A camera head rises from a column on a firefighting robot, pushed by a central actuator. Four parallel rods on a 76 mm square guide it and keep it from turning. Design the rod; we need 160 a year.

Measured from the underside of the head's plate, downward: the carriage on which the rods stand has its top face at 855 mm. Both plate and carriage are held to the rod's ends by M6 screws on the rod's axis, which enter it by 12 mm at the top and 8 mm at the bottom. Between them the rod slides through a cap in plain bushes; the cap has room for bushes of 14 mm outside diameter, and a rubber wiper above them. At full height 772 mm of rod stand free above the cap.

Allow 15 N sideways at the head for each rod. Smoke, dirty water and soot get on the rod, and it must still slide. It shouldn't shine into the cameras.

A rod that slides through a wiper in dirty water must not rust or lose a coating in flakes, so I choose stainless 304. Bright drawn bar won't do: at h9 it may measure a full 12.00 mm, and a thin-walled bush can close to 11.99 mm once it is pressed in. So I order bar ground to 12 f7, which is 0.016 to 0.034 mm under size, with a finish of Ra 0.4. It is sawn, faced square at both ends to 855 mm, with the four rods of a robot within 0.1 mm of each other, chamfered and tapped. Plate and carriage are clamped against these faces: an end 0.1 mm out of square across its 11 mm would lean the rod by 8 mm over its length.

Each end has a 0.5 mm chamfer. Sharp edges would cut the wiper and score the bush when these are slid on: the wiper's hole is 11.4 mm, so a plain 12 mm end would catch it by 0.3 mm all round. The chamfer leaves a face of 11 mm, which enters the hole freely.

The diameter is 12 mm, the largest that a thin-walled bush in a 14 mm seat takes. Taken as a free cantilever, 15 N at 772 mm gives 11.6 N m. On a section modulus of 170 mm³ that is 68 MPa, and the end moves about 12 mm. The central push rod shares this load, so the true sway should be smaller.

Each end has an M6 thread 15 mm deep, which takes the longer screw's 12 mm with some to spare. Both ends are the same, so the rod can't be fitted wrongly. It is blackened against glare; that adds no thickness that the bush would notice.

CAD program (build123d, mm):

```python
"""Mast rod. z points up: the underside of the head's plate is at z = 1400, the carriage's top face at z = 545."""

from build123d import *

G14, G14_PITCH = 13.16, 1.337  # G1/4
ROD_D = 12
ROD_LOW = 545
ROD_TOP = 1400
PITCH = {3: 0.5, 4: 0.7, 5: 0.8, 6: 1, 8: 1.25, 10: 1.5, 12: 1.75, 16: 2, G14: G14_PITCH}
X = Vector(1, 0, 0)
Z = Vector(0, 0, 1)
UP, DOWN = (Align.CENTER, Align.CENTER, Align.MIN), (Align.CENTER, Align.CENTER, Align.MAX)
CUT = Mode.SUBTRACT


def top(z):
    return Plane.XY.offset(z)


def turned(profile, plane=Plane.XY, mode=Mode.ADD):
    """Revolves corners (diameter, z) or (diameter, z, chamfer) about the plane's normal."""
    p, points = [Vector(q[0] / 2, q[1]) for q in profile], []
    for k, q in enumerate(profile):
        points += [p[k] + (p[j] - p[k]).normalized() * q[2] for j in (k - 1, (k + 1) % len(p))] if len(q) > 2 else [p[k]]
    revolve(Face(Wire.make_polygon([plane.from_local_coords((q.X, 0, q.Y)) for q in points])), Axis(plane.origin, plane.z_dir), mode=mode)


def rounds(plane, points, d, length, mode=Mode.ADD):
    """Cylinders from the plane along its normal, or against it if the length is negative."""
    with Locations(*[plane.location * Pos(*p) for p in points]):
        Cylinder(d / 2, abs(length), align=UP if length > 0 else DOWN, mode=mode)


def tapped(plane, points, d, depth):
    """Blind threads against the plane's normal, drilled three pitches deeper."""
    core, deep = round(d - PITCH[d] + 0.01, 1), depth + 3 * PITCH[d]
    for p in points:
        turned([(0, 0), (d, 0), (d, -depth), (core, -depth), (core, -deep), (0, -deep - 0.3 * core)], Plane(plane.location * Pos(*p)), CUT)


ORIGIN = [(0, 0)]

with BuildPart() as part:
    rounds(top(ROD_LOW), ORIGIN, ROD_D, ROD_TOP - ROD_LOW)
    chamfer(part.edges().filter_by(GeomType.CIRCLE), 0.5)  # leads the ends into bush and wiper
    tapped(top(ROD_TOP), ORIGIN, 6, 15)
    tapped(Plane((0, 0, ROD_LOW), X, -Z), ORIGIN, 6, 15)

result = part.part
```
